In a dust extractor's drum, incoming air should whirl and drop its coarse dust before it reaches the filter. Something must keep the jet off the pleats.

Depths are from the underside of the drum's steel lid; the drum's axis is the centre.

- The drum is 207 mm inside.
- A filter cartridge, 125 mm across and 270 long, hangs from the lid. It is changed by drawing it straight down.
- The inlet pipe, 32 mm outside, enters through the lid 85 mm from the axis. A deflector under it turns the air along the drum's wall and reaches 96 mm deep.
- Air must still reach the lower half of the cartridge freely.
- The part stays on the lid for life, in abrasive gypsum dust.
- 150 a year.

A plain tube round the cartridge gives the air a smooth wall to circle. I saw it from S235 tube and weld it to the lid.

The room for it is narrow. The cartridge takes a radius of 62.5 mm and the inlet pipe begins at 85 − 16 = 69. A tube of 133 x 2 lies between 64.5 and 66.5. The cartridge passes with 2 mm of play all round, and the pipe clears by 2.5. The air has a ring 37 mm wide to whirl in, out to the drum's wall.

The length is 120 mm. The jet leaves the deflector no deeper than 96, so the skirt shields the pleats for 24 mm more. The lower 150 mm of the cartridge stays open, and the air reaches it from below after shedding its coarse dust. The 2 mm wall is easy to weld and leaves some metal to wear.

The model, in CadQuery:

```python
"""Filter skirt. Its free lower end stands on z = 0, and its top, at z = 120, meets the underside of the lid."""

import cadquery as cq

SKIRT_D = 133
SKIRT_H = 120
SKIRT_T = 2

result = (
    cq.Workplane("XY")
    .circle(SKIRT_D / 2)
    .circle(SKIRT_D / 2 - SKIRT_T)
    .extrude(SKIRT_H)
)
```
